For a servo motor's terminal box we need the lid, which keeps coolant spray off the terminals and leads two cables out to the rear. Measured from the middle of the flat seat below it, four M4 screws stand at ±24 mm across and ±37.5 mm along, round an opening of 45.6 × 70 mm that a 2 mm gasket surrounds; the tallest part inside reaches 17.3 mm up. The cables, 12.2 and 8.8 mm thick, leave 11.7 mm up, at 8 mm left and 9.8 mm right, through a rubber block of 35.4 × 19.8 × 6.5 mm that needs a 34 × 18.4 × 1.5 mm backing plate on a ledge, and a cover on two M4 screws at ±23 mm, 59.5 mm behind the middle. The lid may rise 34 mm; 12,000 are made a year.

A hood with a side tunnel, wanted in thousands and earthed against shock, suits die casting in A380. The die needs one slide, which draws the tunnel out to the rear.

The hood is 24.5 mm high with walls of about 2.6 mm. Its roof clears the tallest part inside by 4.6 mm. The sides lean by 1.5° for release.

The four screws stand outside the gasket on a rim 6 mm high. At the rear corners the hood is notched to 5.1 mm radius round them, so that a screwdriver reaches the heads beside the nose.

The nose ends flat at 59.5 mm. Its pocket is 35.5 × 19.9 mm at the mouth and 10.5 mm deep, and narrows to a ledge for the backing plate. Cast holes beside it are tapped M4 for the cover. Four more blind cores take out thick metal there. Round the opening below, a recess 1.6 mm deep squeezes the gasket by 20 %.

CAD program (CadQuery, mm):

```python
"""Box lid."""

from math import radians, tan
import cadquery as cq

DRAFT = 1.5
CLEAR = {3: 3.4, 4: 4.5, 5: 5.5}
PITCH = {3: 0.5, 4: 0.7, 5: 0.8, 6: 1}
CORE = {d: d - pitch for d, pitch in PITCH.items()}
RUN_OUT = 2.5  # drilled past each blind thread
CORED_LEAD = (3.1, 2.6, 8.5)  # cast for an M4 hole: mouth, tip, depth
REAR_L = 85
BOX_W = 56
BOX_R = 4
BOX_SCREW = (24, 37.5)
RIM_H, HOOD_H, HOOD, HOOD_BEVEL, HOOD_R, NOTCH_R, LID_WALL = 6, 24.5, (25.4, 37.6), 8.7, 3, 5.1, 2.6
HOOD_BLEND, NOSE_BLEND = 0.6, 2
NOSE_W = 55.2
NOSE_END = -59.5
ENTRY_Z = 11.7
ENTRY_SCREW_X = 23
ENTRY_TAP_L = 9.5
NOSE_CORES, NOSE_CORE = (22.3, 7), (4.8, 3.6, 13)  # across and from the screw; mouth, tip, depth
SEAL_POCKET = (35.5, 19.9, 10.5)
TUNNEL = (32.1, 16.1)
GASKET_W = 3.4
GASKET_SEAT = 1.6


def outline(points):
    """A face through (u, v) corners; a third number rounds that corner."""
    corner_points = [p[:2] for p in points]
    sketch = cq.Sketch().polygon([*corner_points, corner_points[0]])
    for u, v, radius in (p for p in points if len(p) > 2):
        sketch = sketch.vertices(cq.NearestToPointSelector((u, v, 0))).fillet(radius).reset()
    return sketch


def mirrored(half):
    return [*half, *[(-p[0], *p[1:]) for p in reversed(half)]]


def corners(x, y):
    return [(x, y), (-x, y), (-x, -y), (x, -y)]


def slope(length, angle):
    return length * tan(radians(angle))


def tap(d, length, places):
    """Blind tapped holes, one from each place along the workplane's normal."""
    r, depth = CORE[d] / 2, length + RUN_OUT
    hole = (
        cq.Workplane("XZ")
        .polyline([(0, 0), (d / 2, 0), (d / 2, length), (r, length), (r, depth), (0, depth + slope(r, 20))])
        .close()
        .revolve(360, (0, 0), (0, 1))
        .val()
    )
    return places.eachpoint(lambda loc: hole.moved(loc), True)


def cored(mouth, tip, depth, places):
    """Tapered core pins, one from each place along the workplane's normal."""
    pin = cq.Solid.makeCone(mouth / 2, tip / 2, depth)
    return places.eachpoint(lambda loc: pin.moved(loc), True)


def octagon(inset, radius=2):
    """Corners of the hood's plan, drawn in by inset."""
    x, y = HOOD[0] - inset, HOOD[1] - inset
    bevel = HOOD_BEVEL - inset * (2 - 2 ** 0.5)
    return mirrored([(x - bevel, -y, radius), (x, bevel - y, radius), (x, y - bevel, radius), (x - bevel, y, radius)])


INTO_NOSE = cq.Plane((0, NOSE_END, ENTRY_Z), (1, 0, 0), (0, 1, 0))


def nose_tunnel():
    """The cable seal's pocket and the cables' way into the hood."""
    pocket = (
        cq.Workplane(INTO_NOSE)
        .placeSketch(cq.Sketch().rect(*SEAL_POCKET[:2]).vertices().fillet(3.5))
        .extrude(SEAL_POCKET[2], taper=3.4)
    )
    tunnel = (
        cq.Workplane(INTO_NOSE)
        .placeSketch(cq.Sketch().rect(*TUNNEL).vertices().fillet(3))
        .extrude(-NOSE_END - HOOD[1] + HOOD_BEVEL, taper=2)
    )
    return pocket.union(tunnel)


def hood_room():
    room = (
        cq.Workplane("XY")
        .placeSketch(outline(octagon(LID_WALL)))
        .extrude(HOOD_H - LID_WALL, taper=2.1)
        .faces(">Z").edges().fillet(1)
    )
    seat = (
        cq.Workplane("XY")
        .placeSketch(outline(octagon(LID_WALL - GASKET_W - 0.7, 4)))
        .extrude(GASKET_SEAT, taper=10)
    )
    return room.union(seat)


ENTRY_HOLES = cq.Workplane(INTO_NOSE).pushPoints([(-ENTRY_SCREW_X, 0), (ENTRY_SCREW_X, 0)])


def box_lid_casting():
    x, y = HOOD
    notch = -BOX_SCREW[1] - NOTCH_R
    plan = [
        (NOSE_W / 2, NOSE_END - 10),
        (NOSE_W / 2, notch),
        (x + y - HOOD_BEVEL + notch, notch, NOTCH_R),
        (x, HOOD_BEVEL - y, 4),
        (x, y - HOOD_BEVEL, 4),
        (x - HOOD_BEVEL, y, 4),
    ]

    def nose_corner(e):
        box = e.BoundingBox()
        return box.xlen > 0.3 and box.ylen > 0.3 and all(
            abs(v.X) > NOSE_W / 2 - HOOD_R - 1 and abs(v.Y - notch) < HOOD_R + 1 for v in e.Vertices()
        )

    lid = (
        cq.Workplane("XY")
        .placeSketch(outline(mirrored(plan)))
        .extrude(HOOD_H, taper=DRAFT)
        .faces(">Z").edges().fillet(HOOD_R)
        .edges().filter(nose_corner).fillet(NOSE_BLEND)
        .cut(cq.Workplane("XY", origin=(0, NOSE_END - 10, 0)).box(100, 20, 100))
    )
    rim_plan = [
        (NOSE_W / 2 - 1.2, notch - 2),
        (BOX_W / 2, -BOX_SCREW[1] - 1, 6),
        (BOX_W / 2, REAR_L / 2, BOX_R),
    ]
    rim = (
        cq.Workplane("XY")
        .placeSketch(outline(mirrored(rim_plan)))
        .extrude(RIM_H, taper=2)
        .faces(">Z").edges().chamfer(0.4)
    )
    # the hood's foot on the rim
    foot = cq.selectors.BoxSelector((-x, -BOX_SCREW[1] + NOTCH_R, RIM_H - 0.01), (x, y, RIM_H + 0.01))
    lid = lid.union(rim).edges(foot).fillet(HOOD_BLEND)

    nose_cores = cq.Workplane(INTO_NOSE).pushPoints(corners(*NOSE_CORES))
    box_screws = cq.Workplane("XY").pushPoints(corners(*BOX_SCREW))
    return (
        lid.cut(hood_room())
        .cut(nose_tunnel())
        .cut(cored(*CORED_LEAD, ENTRY_HOLES))
        .cut(cored(*NOSE_CORE, nose_cores))
        .cut(cored(CLEAR[4] - 0.2, CLEAR[4] + 0.6, RIM_H, box_screws))
    )


def make_box_lid():
    return box_lid_casting().cut(tap(4, ENTRY_TAP_L, ENTRY_HOLES))


result = make_box_lid()
```
